- Closes the underside of a folding treadmill's motor bay, which holds mains parts, a belt drive and a heat sink.
- Datum: the fold axis on the centreline, 190 mm above the floor; distances run forward and up. The pan folds with the deck through 75° and must clear the floor by 10 mm.
- Meets the hood at -27 mm height. Screwed up to two cross members, undersides at -95, at 145 mm behind and 115 ahead, 170 each side.
- Two 20 mm wide lift arms, 304 each side, run from the axis down and rearward through the floor.
- An incline actuator at 85 right hangs from the axis, swinging from 40° behind vertical to 35° ahead. Its lower eye is 29 mm wide.
- Two frame tubes, 25 wide, 278.5 each side, undersides at -85, and the walking belt's return run, 466 wide, underside at -51, pass in at the rear end.
- Breaker port 28 x 14 in the nose, 225 left; a 14 mm cord hole in the left wall. In the floor, 238 right, a 22 mm cable hole under the axis and a 6 mm square hole for a cable clamp 50 ahead of it.
- Fingers stay out; cooling air gets in under the heat sink, 70 left, 150 ahead.
- A steel bulkhead on the deck frame, 35 right, reaches down to 2 mm above the pan's floor. It parts the actuator from the mains parts and the belt drive.
- Half width up to 335, where the heads of the lift pivot screws pass the side walls. 30,000 a year.

Mains parts above it call for a flame-retardant plastic, so this is ABS V0, moulded as an open tray with 3 mm walls. It is 666 mm wide at the seam, tapering to the floor, and 71 mm deep, which puts the floor right under the cross members.

The nose is the tight spot. A square lower corner would swing 188 mm from the fold axis and all but touch the floor. A bevel brings that down to 173 mm, so the pan clears by 17.

Each lift arm gets a 26 mm slot that runs out at the rear. The actuator's slot is 34 mm wide, so the pan slips on over the 29 mm eye, and 236 mm long for its swing.

Those openings would let fingers in. A notched wall crosses the rear end, and ribs stand beside the arm slots. The actuator's slot stays open, and that is a miss: fingers get in beside the actuator. The bulkhead keeps them from the mains parts and the belt drive, but not from the walking belt on the drive roller, some 90 mm in over the rear cross member. A steel plate must stand on that member, 5 mm ahead of the belt, from the bulkhead to the right frame tube and up to just under the hood. Air enters through 5 mm slots: 17 in the floor and 16 at the nose under the heat sink. Side cores form the breaker port and the cord hole.

The model, in CadQuery:

```python
"""Belly pan. The origin lies on the seam with the hood, 290 mm behind the fold axis and 27 below it; x runs right, y forward, z up."""

import cadquery as cq

WALL = 3                                    # mouldings
SIDES = (1, -1)
RIGHT = (1, 0, 0)
BUSH_D = 22
FRAME_X = 278.5
FRAME_Z = 100
FRAME_TUBE = (25, 50, 2.5, 1715)
FRAME_OUT, FRAME_LOW, FRAME_TOP = FRAME_X + FRAME_TUBE[0] / 2, FRAME_Z - FRAME_TUBE[1] / 2, FRAME_Z + FRAME_TUBE[1] / 2
CUSHION_Y = 927
CROSS_TUBE, CROSS_Y = (40, 20, 2, 572), (200, CUSHION_Y, 1705)
JACK_BEAM_Y = 1445
CROSS_COPE = 10                                               # the frame tubes lie so deep in the ends of the cross tubes and the jack beam
CROSS_TOP = FRAME_LOW + CROSS_COPE
CROSS_LOW = CROSS_TOP - CROSS_TUBE[1]
AXLE_D = 17
ROLLER_TUBE = (45, 3, 496)
ROLLER_Z = FRAME_TOP + AXLE_D / 2
PLATFORM = (656, 18, 1265)
FACING = (472, 1, PLATFORM[2])                                # waxed phenolic laminate, on which the belt slides
BOARD_TOP = ROLLER_Z + ROLLER_TUBE[0] / 2 - FACING[1]
PAN_SCREW_X = 170
BAY = cq.Vector(0, 1300, 133)                                 # origin of hood and pan, on their seam
BAY_X = 333
BAY_FRONT = 450
PAN_DEPTH, PAN_REAR = BAY.z - CROSS_LOW + WALL, 38
PAN_TAPER, PAN_SCREWS_Y = 2.5, (JACK_BEAM_Y, CROSS_Y[-1])
CHIN = cq.Plane(origin=(0, 429, -PAN_DEPTH), xDir=RIGHT, normal=(0, 36, -22))
SWITCH_X, SWITCH_Z, GROMMET_AT, GROMMET_D, CLAMP_AT, PAN_BUSH_AT = -225, -19, (368, -21), 14, (238, 340), (238, 290)
GUARD_AT, ARM_SLOT, ARM_SLOT_END = 48, 26, 332
CONTROLLER_AT = (-113, 1666)
SINK_X = -31
FIN = 2
FIN_PITCH = 9
FINS = 17
JACK_X = 85
JACK_EYE = 29
LIFT_ARM_X = FRAME_OUT + ARM_SLOT / 2


def across(corners, y=0, half=500):
    """A side view (y, z), extruded to both sides."""
    return cq.Workplane("YZ", origin=(0, y, 0)).polyline(corners).close().extrude(half, both=True)


def both(half):
    """A symmetric outline from its right half."""
    return [*half, *[(-u, v) for u, v in reversed(half) if u]]


def pan_body(inset):
    low, high = BAY_FRONT + 0.8 - inset, BAY_FRONT + 2 - inset
    body = (
        cq.Workplane("XY", origin=(0, 0, inset - PAN_DEPTH))
        .moveTo(0, (low - 30) / 2)
        .rect(2 * (BAY_X - PAN_TAPER - inset), low + 30)
        .workplane(offset=PAN_DEPTH - inset)
        .moveTo(0, (high - 30) / 2)
        .rect(2 * (BAY_X - inset), high + 30)
        .loft(combine=True)
        .edges()
        .filter(lambda e: e.Center().z < -1 and e.Center().y > 0)
        .fillet(10 - inset)
    )
    return body.cut(cq.Workplane(CHIN).workplane(offset=-inset).rect(2000, 2000).extrude(200))


def pan_mouth():
    """The open rear end of the pan."""
    return across([(-60, 10), (PAN_REAR - 4, 10), (PAN_REAR + 8, -90), (-60, -90)])


INLET_Y = BAY_FRONT + 1.9
SWITCH_PORT = (28, 14)
CORD_X = -BAY_X - PAN_TAPER * GROMMET_AT[1] / PAN_DEPTH      # the cord leaves sideways, clear of the nose


def pan_guard():
    """A finger guard across the pan's rear end, notched for the belt's return run, the frame tubes and the lift arms."""
    floor, frame, belt = 1 - PAN_DEPTH, FRAME_LOW - 1 - BAY.z, BOARD_TOP - ROLLER_TUBE[0] - 6 - BAY.z
    top, slot = FRAME_TOP - BAY.z, (LIFT_ARM_X - ARM_SLOT / 2, LIFT_ARM_X + ARM_SLOT / 2)
    half = [(BAY_X, floor - 2), (BAY_X, top), (slot[1] + 1, top), (slot[1], floor), (slot[0], floor), (slot[0] - 1, frame),
            (264.5, frame), (263.5, top), (238.5, top), (237.5, belt)]
    return (
        cq.Workplane("XZ", origin=(0, GUARD_AT + 3, 0))
        .polyline(both(half))
        .close()
        .extrude(6)
        .intersect(across(both([(1.5, floor), (0.9, top)]), GUARD_AT))
        .intersect(pan_body(1))
    )


def arm_guard():
    """Ribs that shut the right lift arm's slot off from the bay."""
    floor, frame, inner = 1 - PAN_DEPTH, FRAME_LOW - 1 - BAY.z, LIFT_ARM_X - ARM_SLOT / 2 - 2.5
    end = (
        cq.Workplane("XZ")
        .polyline([(inner, floor), (BAY_X, floor), (BAY_X, 0), (inner + 5.5, 0), (inner + 4.5, frame), (inner, frame)])
        .close()
        .extrude(-BAY_FRONT)
        .intersect(across(both([(1.2, floor), (0.6, 0)]), ARM_SLOT_END + 4))
    )
    side = (
        cq.Workplane("XZ", origin=(inner, GUARD_AT, 0))
        .polyline(both([(1.1, floor), (0.8, frame)]))
        .close()
        .extrude(GUARD_AT - ARM_SLOT_END - 6)
    )
    return end.union(side).intersect(pan_body(1))


part = (
    pan_body(0)
    .cut(pan_body(WALL))
    .cut(pan_mouth())
    .union(pan_guard())
    .union(arm_guard())
    .union(arm_guard().mirror("YZ"))
)

# slots for the lift arms and the jack, vents, screws and cables
BOTTOM = (0, 0, -PAN_DEPTH)
arm_slots = (
    cq.Workplane("XY", origin=BOTTOM)
    .pushPoints([(s * LIFT_ARM_X, ARM_SLOT_END / 2) for s in SIDES])
    .rect(ARM_SLOT, ARM_SLOT_END)
    .extrude(10)
    .edges("|Z")
    .fillet(4)
)
jack_slot = (
    cq.Workplane("XY", origin=BOTTOM)
    .moveTo(JACK_X, 265)
    .rect(JACK_EYE + 5, 236)
    .extrude(10)
    .edges("|Z")
    .fillet(4)
)
vents = cq.Workplane("XY", origin=(-150, 280, -PAN_DEPTH)).rarray(12, 1, 17, 1).slot2D(120, 5, 90).extrude(10)
screws = (
    cq.Workplane("XY", origin=BOTTOM)
    .pushPoints([(s * PAN_SCREW_X, y - BAY.y) for s in SIDES for y in PAN_SCREWS_Y])
    .circle(2.5)
    .extrude(10)
)
clamp = cq.Workplane("XY", origin=BOTTOM).moveTo(*CLAMP_AT).rect(6, 6).extrude(10)
bush = cq.Workplane("XY", origin=BOTTOM).moveTo(*PAN_BUSH_AT).circle(BUSH_D / 2).extrude(10)
part = part.cut(arm_slots).cut(jack_slot).cut(vents).cut(screws).cut(clamp).cut(bush)

# cool air enters under the heat sink
inlets = (
    cq.Workplane("XY", origin=(CONTROLLER_AT[0] + SINK_X + FIN / 2 + FIN_PITCH * (FINS - 1) / 2, 438, -PAN_DEPTH))
    .rarray(FIN_PITCH, 1, FINS - 1, 1)
    .rect(5, 16)
    .extrude(35, taper=1)
)
switch_port = cq.Workplane("XZ", origin=(SWITCH_X, INLET_Y + 1, SWITCH_Z)).rect(*SWITCH_PORT).extrude(5)
cord_hole = cq.Workplane("YZ", origin=(CORD_X - 1, *GROMMET_AT)).circle(GROMMET_D / 2).extrude(WALL + 2)

result = part.cut(inlets).cut(switch_port).cut(cord_hole)
```
